This part joins a lift propeller to its motor shaft on a vertical take-off drone.

Datum: the shaft's end face, z up along the axis.
- Shaft: 6 mm, but 5.7 over the last 4.5 mm, which have two flats 5 apart and corners rounded to 1.6. An M3 thread goes 7 deep into its end. It has no shoulder. The motor's top is 25.5 below the end.
- Propeller: a flat boss 28.4 across and 4.4 thick, underside at z -2, with a central bore of 10.1 and two 3.3 holes 20 apart. A 2.5 mm cap lies on top, and the M3 × 12 screws come through both. The cap has a 7.5 hole in its middle, for the head and the 7 mm washer of the screw in the shaft.
- Up to 46 N of thrust, upward, and 1.05 N m; one aircraft has a rotor of each hand.
- Must run true at 6,400 rpm, in rain.
- 400 a year.

With no shoulder on the shaft, the hub has to seat on the end face. Its bore is therefore blind, and an M3 screw through the 2 mm floor pulls that floor down onto the steel. Tightened with 1 N m, the screw gives about 1/(0.2 × 0.003) = 1,670 N. Over the 16 mm² of contact that is 104 MPa, which 6061-T6 bears, and it far exceeds the 46 N of thrust.

Torque goes through a pocket 5.02 across its flats and 4 mm deep. Below it, a round 6 mm bore centres the hub on the full shaft.

The piece is turned, so that bore, seat and spigot run true to each other; only the pocket is milled. The flange is 29 across and 5.5 thick, enough thread for the 5.1 mm by which the propeller's screws enter it. A 10.08 mm spigot, measured over the anodising, centres the propeller. One of 9.9 would be too loose: in the 10.1 bore, the 42 g propeller could sit 0.1 mm off the axis, which at 6,400 rpm (670 rad/s) shakes the motor with 0.042 × 0.0001 × 670² = 1.9 N. With 10.08 it sits at most 0.01 mm off, which gives 0.19 N. The spigot is 4 mm high, 0.4 less than the boss, so the cap clamps the propeller and not the spigot. Anodising protects it from rain.

CAD program (CadQuery, mm):

```python
"""Propeller hub. The screw clamps the floor of its blind bore onto the whole end face of the shaft.
Here z = 0 is the hub's lower end, 9.5 below the shaft's end face."""

import cadquery as cq

HUB_D = 29
HUB_SEAT = 7.5
HUB_SPIGOT_D = 10.08  # over the anodising; it centres the propeller's 10.1 bore
HUB_SCREWS = 10
LIFT_SHAFT_D = 6
LIFT_FLATS = 5
LIFT_POCKET = (LIFT_SHAFT_D - 0.1, LIFT_FLATS + 0.02)  # in the hub: clear of the shaft's end but for its flats
LIFT_FLATS_Z = 5.5
LIFT_SHAFT_END = 9.5


def shaft_end(d, flats):
    """Across the end of the lift motor's shaft, whose two flats carry the torque."""
    return cq.Sketch().circle(d / 2).rect(8, flats, mode="i").vertices(">Y or <Y").fillet(1.6)


r, spigot = HUB_D / 2, HUB_SPIGOT_D / 2
hub = (
    cq.Workplane("XZ")
    .polyline([
        (0, 0), (5.6, 0), (6, 0.4), (6, 2), (r - 0.4, 2), (r, 2.4), (r, HUB_SEAT), (spigot, HUB_SEAT),
        (spigot, HUB_SEAT + 3.6), (spigot - 0.4, HUB_SEAT + 4), (0, HUB_SEAT + 4),
    ])
    .close()
    .revolve(360, (0, 0, 0), (0, 1, 0))
)
hub = hub.cut(cq.Workplane("XY").circle(LIFT_SHAFT_D / 2).extrude(LIFT_FLATS_Z))
hub = hub.cut(cq.Workplane("XY").placeSketch(shaft_end(*LIFT_POCKET)).extrude(LIFT_SHAFT_END))
hub = hub.cut(cq.Workplane("XY").circle(3.2 / 2).extrude(HUB_SEAT + 5))
hub = hub.cut(
    cq.Workplane("XY").pushPoints([(-HUB_SCREWS, 0), (HUB_SCREWS, 0)]).circle(3 / 2).extrude(HUB_SEAT + 1)
)

result = hub
```
